Spot welding caps soften unless water reaches right inside them. This part carries the cold water from a hollow electrode arm up to the cap; the warm water returns round its outside.

All heights are measured from the arm's centreline, toward the cap.

- Start in a brass dividing blade, 3 mm thick and centred on the datum, in a hole drilled to suit, square to its faces.
- Keep the 4.5 mm deep water passage behind the blade open.
- Pass up a 10 mm bore from 6 to 32 mm, then an 8 mm bore from 34 to 83 mm.
- Deliver water close to the cap's inner roof at 85 mm, without touching it when a cap seats slightly deep.
- Give supply and return about the same flow area.
- Water at 4 bar; no mechanical load.
- Make 600 a year.

The narrowest neighbour, the 8 mm bore, sets the diameter. A tube 6 mm outside and 5 mm inside has 19.6 mm² for supply and leaves 22 mm² round it for the return, so neither way chokes the other.

It starts flush with the blade's back face, 1.5 mm behind the datum, and so takes nothing from the passage there. It ends at 82 mm. The 3 mm left under the cap's roof lets the water turn, through π x 5 x 3 = 47 mm², and allows for a cap that seats deep.

Copper resists the water and solders readily to the brass blade. A 6.1 mm hole leaves 0.05 mm all round for solder, which both holds and seals the tube. A plain tube with square ends does the whole job, so it is simply sawn to 83.5 mm.

The model, in build123d:

```python
"""Cooling tube."""

from functools import cache
from build123d import *

BAFFLE_T = 3
COOLING_TUBE, COOLING_BORE, COOLING_END = 6, 5, 82


@cache
def make_cooling_tube():
    with BuildPart() as tube:
        with BuildSketch(Plane.XY.offset(-BAFFLE_T / 2)):
            Circle(COOLING_TUBE / 2)
            Circle(COOLING_BORE / 2, mode=Mode.SUBTRACT)
        extrude(amount=COOLING_END + BAFFLE_T / 2)
    return tube.part


result = make_cooling_tube()
```
